- One layer of the closed ring that returns the magnetic flux round a small motor's stator. 64 a motor, 1.28 million a year; with one end layer they make a ring 22.75 mm long.
- Datum: the motor's axis, x through the first tooth.
- Inside: twelve teeth, 30 degrees apart, 2.2 mm wide, ending flat at 16.81 mm from the axis with 0.25 mm chamfers. The ring is pressed over them and must keep them from turning.
- Between the teeth: coil bobbins, whose backs form twelve flats at 16.5 mm, with corners rounded at 4.95 mm.
- Outside: an aluminium housing, bore 36 JS6, shrunk on with 0.05 mm of interference at most. A 1.5 mm pin on x reaches 0.45 mm into the bore.
- Each tooth brings 75 µWb, which divides to both sides, at up to 375 Hz.
- The layers must hold together for handling.

At 375 Hz thick steel would heat, so I stamp it from 0.35 mm M270-35A strip. The outside is 36.05 mm.

The bore follows the bobbins with 0.05 mm of play: flats at 16.55 mm and corners of R5. Apart from the pin's groove, the ring is thinnest at those corners, 1.07 mm. Half a tooth's flux over 1.07 x 22.75 mm is 1.5 T, which this steel carries.

Each tooth gets a notch 0.25 mm deep, with its floor at 16.80 mm. That leaves 0.02 mm of press across two tips, and the notch's sides key the tooth. The pin's groove, 1.6 wide and 0.5 deep, lies behind a tooth, where the flux divides. It leaves 0.73 mm of steel there.

Six half-sheared pegs of 0.6 mm lock each sheet into the next, so the die delivers whole rings. They stand 7 degrees beside every other notch, where the ring is 1.35 mm wide and leaves nearly 0.4 mm on each side of a peg.

CAD program (FreeCAD, mm):

```python
"""Yoke sheet."""

import math
import FreeCAD as App
import Part
from FreeCAD import Vector

REAR_BORE = 36  # JS6
SHRINK_FIT = 0.05  # at most. The housing goes on at 160 C over retaining compound, which holds a yoke that is blanked small, and holds when the motor is hot
STATOR_D = REAR_BORE + SHRINK_FIT
CLOCK_PIN = (1.5, 3)  # a spring pin in the housing's wall; its tip stands in the groove of the yoke
CLOCK_PIN_REACH = 0.45  # into the bore
SLOTS = 12
SHEET_T = 0.35
TOOTH_W = 2.2
YOKE_FACE = 16.55  # from the axis, along the tooth
YOKE_CORNER_R = 5
NOTCH_DEPTH = 0.25  # a notch in the yoke keys each tooth's chamfered tip
BACK_GROOVE_W = CLOCK_PIN[0] + 0.1
BACK_GROOVE_DEPTH = CLOCK_PIN_REACH + 0.05
YOKE_INTERLOCK_D = 0.6
YOKE_INTERLOCK_R = 17.35
YOKE_INTERLOCK_ANGLES = range(37, 360, 60)  # beside every other notch


def polar(radius, angle):
    return Vector(radius * math.cos(math.radians(angle)), radius * math.sin(math.radians(angle)), 0)


def around(circle, angles):
    return [polar(circle / 2, angle) for angle in angles]


def prism(points, height):
    return Part.Face(Part.makePolygon(points + points[:1])).extrude(Vector(0, 0, height))


def round_corners(solid, radius):
    upright = [e for e in solid.Edges if e.BoundBox.ZLength > SHEET_T / 2]
    return solid.makeFillet(radius, upright)


def teeth(tip):
    """Twelve bars from the axis out to their chamfered tips."""
    bar = prism([Vector(0, -TOOTH_W / 2, 0), Vector(tip - NOTCH_DEPTH, -TOOTH_W / 2, 0),
                 Vector(tip, NOTCH_DEPTH - TOOTH_W / 2, 0), Vector(tip, TOOTH_W / 2 - NOTCH_DEPTH, 0),
                 Vector(tip - NOTCH_DEPTH, TOOTH_W / 2, 0), Vector(0, TOOTH_W / 2, 0)], SHEET_T)
    return [bar.rotated(Vector(0, 0, 0), Vector(0, 0, 1), i * 360 / SLOTS) for i in range(SLOTS)]


def yoke_bore():
    """A flat across each tooth, and round corners between them."""
    corner = YOKE_FACE / math.cos(math.pi / SLOTS)
    bore = prism([polar(corner, (i + 0.5) * 360 / SLOTS) for i in range(SLOTS)], SHEET_T)
    return round_corners(bore, YOKE_CORNER_R)


def yoke_outline():
    """The clocking pin's groove lies along x."""
    outline = Part.makeCylinder(STATOR_D / 2, SHEET_T).cut(yoke_bore())
    for bar in teeth(YOKE_FACE + NOTCH_DEPTH):
        outline = outline.cut(bar)
    groove = Part.makeBox(2 * BACK_GROOVE_DEPTH, BACK_GROOVE_W, SHEET_T,
                          Vector(STATOR_D / 2 - BACK_GROOVE_DEPTH, -BACK_GROOVE_W / 2, 0))
    return outline.cut(round_corners(groove, SHEET_T / 2))


sheet = yoke_outline()
interlocks = around(2 * YOKE_INTERLOCK_R, YOKE_INTERLOCK_ANGLES)
last = False
thickness = SHEET_T
peg_d = YOKE_INTERLOCK_D

for place in interlocks:
    sheet = sheet.cut(Part.makeCylinder(peg_d / 2, thickness if last else thickness / 2, place))
    if not last:
        sheet = sheet.fuse(Part.makeCylinder(peg_d / 2, thickness / 2, place + Vector(0, 0, thickness)))

result = sheet.removeSplitter()
Part.show(result)
```
